Each of the two water tanks in a robot mop is filled through a 14 mm hole in a 2 mm wall, at the bottom of a round recess 20.6 mm across and 1.5 mm deep, and needs a stopper that a fingernail can lift from a notch beside the recess, which is just as deep. The tanks are joined below, so air must leave one while the other is filled, and must enter as a pump draws water out. The tank's top slides under a fixed shell with 0.4 mm of room; 120,000 stoppers are needed a year.

The stopper is pulled and pressed by hand for years, in water, so it is silicone: soft, and it keeps its shape. A 20 mm disc, 1.4 mm thick, lies in the recess 0.1 mm below the tank's top, clear of the shell. The notch bares its edge, but the disc lies flat on the floor that both share, and under a square edge a nail would find no gap. So the disc's lower edge has a chamfer of 0.7 mm: a nail, about 0.5 mm thick, gets under it and lifts the soft rim. It runs all round, so the stopper may go in at any turn.

The neck is 14.6 mm across, squeezed by 0.3 mm per side in the hole, and 2 mm long like the wall. Below it a bead of 15.4 mm snaps under the wall, then tapers to 13.2 mm to find the hole. The neck is hollow, 10 mm inside, so that it gives way as it goes in. The hollow widens to 10.4 mm at its mouth, so the mould's core draws out freely; the same softness then lets the bead, which stands out 0.4 mm per side, squeeze out of the cavity.

A 1 mm hole in the disc passes the air. Surface tension holds about 29 mm of water there (4 × 0.07/0.001 = 280 Pa), so a full tank turned upside down may drip.

The model, in CadQuery:

```python
"""Fill plug."""

import cadquery as cq

plug = (
    cq.Workplane("XZ")
    .polyline([(0, 0), (0, 1.4), (10, 1.4), (10, 0.7), (9.3, 0), (7.3, 0), (7.3, -2), (7.7, -2.5), (6.6, -4.5), (5.2, -4.5), (5, 0)])
    .close()
    .revolve(360, (0, 0), (0, 1))  # the disc's chamfer lets a fingernail under
    .faces(">Z")
    .workplane(origin=(0, 0, 0))
    .hole(1)  # lets air out as the tank fills, and in as the pump draws
)

result = plug
```
